- Job: a cross wall in a mobile robot's frame. It ties two side frames together and holds up the rear edge of a deck from which a lift hangs.
- Datum: top of the base plate, on the centre line.
- Base plate below: M5 screws at 0 and ±110 mm, 4 mm pins at ±55.
- Side frames: inner faces 308 mm apart, with M5 screws at heights 20, 85 and 150. They are lowered onto pins of their own after this wall is in place.
- Deck: underside at height 170, with M4 screws at ±45 and ±130 and a 4 mm dowel at −85.
- Front face: four M4 cable clips, at 64 and 104 mm across and heights 120 and 150.
- Room: 13.5 mm between the lift motor and the battery.
- Load: 0.8 kN down from the deck, or 2.1 kN up if the lift is driven onto its lower stops.
- 120 a year, indoors.

The load is small for a wall of this size, so the tapped edges set its thickness. In 10 mm aluminium an M5 thread leaves 2.5 mm on either side, and the plate fits the 13.5 mm gap.

It is laser-cut, then milled square on its edges, because the deck and the frames take their position from them. Pin holes and threads are drilled in a jig.

The wall is 307.8 mm long, 0.1 mm short at each end, so the side frames can go down onto their pins without jamming.

Two windows of 110 × 82 mm save weight. They leave three legs about 30 mm wide, which carry 0.8 kN at about 1.1 MPa, beside the holes for the frame screws. Above them a rail 58 mm deep takes the deck's screws and the four clip holes. The upward pull comes to about 520 N on each M4 deck screw, so those threads are 15 mm deep.

CAD program (OpenSCAD, mm):

```openscad
// Mid wall, drawn flat: x runs across from the centre line, y is the height above the floor (the top of the base plate is at y = 30), and z runs from the front face to the rear.

$fn = 96;
eps = 0.01;

SIDES = [-1, 1];  // near, far
LEAD_IN = 0.3;  // the chamfer at the mouth of a reamed hole
CLEARANCE = 25;
BASE_T = 5;
RIM_Z = CLEARANCE + BASE_T;
HUMP_Z = 212;
// the side frames are faced to their thickness, and go onto their dowels this far clear of the cross walls
FRAME_T = 10;
FRAME_W = 154;
WALL_PLAY = 0.1;
WALL_W = FRAME_W - WALL_PLAY;
DECK_T = 12;
DECK_Z = HUMP_Z - DECK_T;
WALL_SCREWS = [50, 115, 180];
WALL_FEET_Y = [-110, 0, 110];
DECK_SCREWS_Y = [-130, -45, 45, 130];
DECK_DOWELS = [-85];
WALL_DOWELS_Y = [-55, 55];
P_CLIP_REACH = 9;
MOTOR_CLIPS_Y = [64, 104];
LIFT_LEADS_Z = [159, 171];  // motor, encoder
PITCH = [[4, 0.7], [5, 0.8]];
RUNOUT = 3;  // the pitches by which a blind hole is deeper than its thread

MOTOR_CLIPS_Z = [LIFT_LEADS_Z[0] - P_CLIP_REACH, LIFT_LEADS_Z[1] + P_CLIP_REACH];
middle = FRAME_T / 2;
thickness = FRAME_T;

// The height of a drill's point
function point(r) = r / tan(59);

// A blind tapped hole, from its mouth at the origin up along z
module blind(d, depth) {
    pitch = lookup(d, PITCH);
    r = (d - pitch) / 2;
    deep = depth + RUNOUT * pitch;
    rotate_extrude()
        polygon([[0, -eps], [d / 2, -eps], [d / 2, depth], [r, depth], [r, deep], [0, deep + point(r)]]);
}

// A reamed dowel hole, from its mouth at the origin up along z
module dowel(d, depth) {
    r = d / 2;
    deep = depth + 1;
    rotate_extrude()
        polygon([[0, -eps], [r + LEAD_IN, -eps], [r + LEAD_IN, 0], [r, LEAD_IN], [r, deep], [0, deep + point(r)]]);
}

module window(u0, u1, v0, v1, radius) {
    translate([u0, v0])
        offset(r = radius) offset(delta = -radius)
            square([u1 - u0, v1 - v0]);
}

// Places a hole in the bottom edge, going up
module from_base(x) {
    translate([x, RIM_Z, middle]) rotate([-90, 0, 0]) children();
}

// Places a hole in the top edge, going down
module from_deck(x) {
    translate([x, DECK_Z, middle]) rotate([90, 0, 0]) children();
}

// Tapped and reamed holes in the edges of the cross wall: for the base, the side frames and the deck.
module wall_holes() {
    for (x = WALL_FEET_Y) from_base(x) blind(5, 13);
    for (side = SIDES, y = WALL_SCREWS)
        translate([side * WALL_W, y, middle]) rotate([0, -side * 90, 0]) blind(5, 12);
    for (x = DECK_SCREWS_Y) from_deck(x) blind(4, 15);
    for (x = WALL_DOWELS_Y) from_base(x) dowel(4, 8);
    for (x = DECK_DOWELS) from_deck(x) dowel(4, 9);
}

module motor_clip_holes() {
    for (x = MOTOR_CLIPS_Y, y = MOTOR_CLIPS_Z)
        translate([x, y, -eps]) cylinder(d = 4, h = thickness + 2 * eps);
}

difference() {
    linear_extrude(thickness)
        difference() {
            translate([-WALL_W, RIM_Z]) square([2 * WALL_W, DECK_Z - RIM_Z]);
            window(-125, -15, 60, 142, 12);
            window(15, 125, 60, 142, 12);
        }
    wall_holes();
    motor_clip_holes();
}
```
